Please design a small holder for the control loom of a circuit breaker. Four hang under the housing's roof, which makes 6000 a year.

The loom is 17 to 19 mm thick and runs straight across the housing, left to right. Measured forward from the pole axes (x) and up from the floor (z), its middle lies at about x 273, z 440. The roof's underside is at z 484. The loom is tied with an ordinary cable tie, which must not slip off or cut through.

In front, the screws of the cover end at x 292, so stay behind that.

The load is the loom's own weight and the jolt of 10,000 switching operations. The air is dusty, up to 40 °C.

The loom hangs 44 mm below the roof, so the holder is a strip that reaches down to it: S235, 2 mm thick and 20 mm wide, laser-cut, bent once and welded to the roof by its 18 mm foot.

The strip stands in front of the loom, which lies against its rear face. The foot points backward over the loom, so the front face ends at x 284.5, 7.5 mm behind the cover's screws.

A 10 x 6 mm slot leaves a 12 mm bridge at the lower end, centred on the loom's height. The tie goes through the slot, round the loom and under the bridge. The slot's closed ends keep it from sliding along the loom, and the metal above and below keeps it at its height. The slot has full round ends, and the strip's lower corners have a 4 mm radius. Left square across the sheet's thickness, as the laser cuts them, the edges would chafe through the tie and the wires that lie against the strip. Before the strip is bent, all its edges are therefore deburred, and the slot's and those of the strip's lower 32 mm, which are all that tie and wires touch, are rounded to 0.5 mm. The rest may be rounded with them.

The part in OpenSCAD (millimetres):

```openscad
// Tie bracket, drawn lying on its rear face: x runs along the loom, y up and z forward.
// The origin is on the rear face at the height of the loom's middle, which is x 282.5, z 440 in the brief's measure.

$fn = 96;

WALL = 3;
ROOF_Z = 487;
LOOM = [273, 440];
TIE_BRACKET_T = 2;

z = LOOM[1];
top = ROOF_Z - WALL - z;
foot = 18;
width = 20;
edge = 0.5;  // radius of the edges that tie and wires touch
eps = 0.01;

function arc(about, r, from, to, steps = 24) =
    [for (i = [0 : steps])
        let (a = from + (to - from) * i / steps)
        about + r * [cos(a), sin(a)]];

// The plate, t thick, with rounded edges and a round free end; its upper end lies within the folded part.
module plate(t) {
    r = 4;
    hull()
        for (x = [-1, 1], y = [-6 + r, top - foot + r])
            translate([x * (width / 2 - r), y, 0])
                rotate_extrude()
                    polygon(concat(
                        [[0, 0]],
                        arc([r - edge, edge], edge, -90, 0, 6),
                        arc([r - edge, t - edge], edge, 0, 90, 6),
                        [[0, t]]
                    ));
}

// The section of a bent sheet, with the inner radius equal to its thickness t.
module folded(t) {
    bend = [top - 2 * t, -t];
    polygon(concat(
        [[top, t - foot]],
        arc(bend, 2 * t, 0, 90),
        [[top - foot, t], [top - foot, 0]],
        arc(bend, t, 90, 0),
        [[top - t, t - foot]]
    ));
}

// What the slot takes from a sheet t thick; it widens toward both faces, which rounds the edges.
module slot(w, h, t) {
    lip = h / 2 + edge;
    half = concat(
        [[0, -eps], [lip, -eps]],
        arc([lip, edge], edge, 270, 180, 6),
        arc([lip, t - edge], edge, 180, 90, 6),
        [[lip, t + eps], [0, t + eps]]
    );
    for (x = [-1, 1])
        translate([x * (w - h) / 2, 0, 0])
            rotate_extrude()
                polygon(half);
    rotate([90, 0, 90])
        linear_extrude(w - h, center = true)
            for (s = [0, 1])
                mirror([s, 0])
                    polygon(half);
}

difference() {
    union() {
        plate(TIE_BRACKET_T);
        rotate([90, 0, 90])
            linear_extrude(width, center = true)
                folded(TIE_BRACKET_T);
    }
    translate([0, 9, 0])
        slot(10, 6, TIE_BRACKET_T);
}
```
